Holds a small air cylinder on a machine plate. Datum: x = 0 at the cylinder's flat shoulder, forward positive; heights from the plate's top.

- Cylinder: 14 mm nose on an axis 20.5 mm high. The nose is 9.5 mm long and threaded M14 x 1 beyond x = 2.5. The shoulder is 20 mm wide.
- Its nut, 19 mm across flats and 4 mm thick, must turn in place.
- Plate: straight front edge at x = 47.5, which locates the bracket. M4 screws from below at x = 15 and 40 reach 6 mm in.
- A 16 mm spool slides on the axis between x = 19 and 46. A fork round it reaches 8 mm below the axis.
- Load along the axis: 124 N steady, 340 N knocks in both directions, ten million cycles.
- Mass up to 40 g. Width up to 25 mm.
- Indoors, light oil mist. 1,000 a year.

The knock bends whatever carries the nose, so I size that first. An upright 4.5 mm thick and 20 mm wide sees 340 × 12 / 67.5 = 60 MPa at its root. Aluminium 6061-T6 carries that at about 30 g; steel would weigh about 86 g.

The nut's corners swing 11.0 mm from the axis, but the leg's top is only 10.5 mm below it. A relief 5 mm wide and 1.5 mm deep gives them room, and the leg stays 10 mm thick over the blind M4 holes. A 1 mm radius at the upright's root limits the notch effect. The margin is still thin, so the bracket needs a fatigue test.

A lip 3 mm deep hooks over the plate's edge. The nose hole is 14.2 mm, with its countersink on the shoulder's side. The part is milled from drawn bar of its own width, so the sides need no cutting to size.

The model, in build123d:

```python
"""Bracket. x = 0 is the cylinder's shoulder; z = 0 is the cylinder's axis, 20.5 mm above the plate's top."""

from build123d import *

EDGE = 0.3  # broken edges and lead-ins
BRACKET_W = 20
LEG_L, LEG_T = 50, 10
AXIS_OVER_LEG = 10.5
UPRIGHT_T, UPRIGHT_TOP = 4.5, 10
RELIEF_W, RELIEF_DEPTH = 5, 1.5  # the mounting nut turns in it; over the leg its corners can't
RELIEF_R = 1  # keeps the upright's root under its fatigue strength at the 340 N knock of a full-load stroke
LIP_W, LIP_H = 2.5, 3  # locates the bracket on the machine's edge
LEG_CORNER_R = 0.6
NOSE_HOLE = 14.2
FOOT_X = (15, 40)  # two blind M4 holes under the leg
FOOT_THREAD, FOOT_PITCH, FOOT_TAP_DEPTH, FOOT_DRILL_DEPTH = 4, 0.7, 6.5, 7.8
LEG_TOP = -AXIS_OVER_LEG
LEG_BOTTOM = LEG_TOP - LEG_T
DOWN = (Align.CENTER, Align.CENTER, Align.MAX)

lip_bottom = LEG_BOTTOM - LIP_H
relief_end, relief_floor = UPRIGHT_T + RELIEF_W, LEG_TOP - RELIEF_DEPTH
with BuildPart() as bracket:
    with BuildSketch(Plane.XZ):
        Polygon((0, LEG_BOTTOM), (LEG_L - LIP_W, LEG_BOTTOM), (LEG_L - LIP_W, lip_bottom), (LEG_L, lip_bottom), (LEG_L, LEG_TOP),
                (relief_end, LEG_TOP), (relief_end, relief_floor), (UPRIGHT_T, relief_floor), (UPRIGHT_T, UPRIGHT_TOP), (0, UPRIGHT_TOP), align=None)
    extrude(amount=BRACKET_W / 2, both=True)
    fillet(bracket.edges().filter_by(Axis.Z).group_by(Axis.X)[-1], LEG_CORNER_R)
    fillet(bracket.edges().filter_by(Axis.Y).filter_by_position(Axis.Z, relief_floor - 0.01, relief_floor + 0.01).sort_by(Axis.X)[0], RELIEF_R)
    chamfer(bracket.edges().group_by(Axis.Z)[-1], EDGE)
    leg_rim = bracket.edges().filter_by_position(Axis.Z, LEG_TOP - 0.01, LEG_TOP + 0.01)
    chamfer(leg_rim.filter_by(lambda e: e.center().X > relief_end + 1), EDGE)
    with Locations(Plane.YZ.rotated((0, 180, 0))):
        CounterSinkHole(NOSE_HOLE / 2, NOSE_HOLE / 2 + EDGE, UPRIGHT_T, 90)
    with Locations(*[Location((x, 0, LEG_BOTTOM), (180, 0, 0)) for x in FOOT_X]):
        CounterSinkHole(FOOT_THREAD / 2, FOOT_THREAD / 2 + EDGE, FOOT_TAP_DEPTH, 90)
        Cylinder((FOOT_THREAD - FOOT_PITCH) / 2, FOOT_DRILL_DEPTH, align=DOWN, mode=Mode.SUBTRACT)

result = bracket.part
```
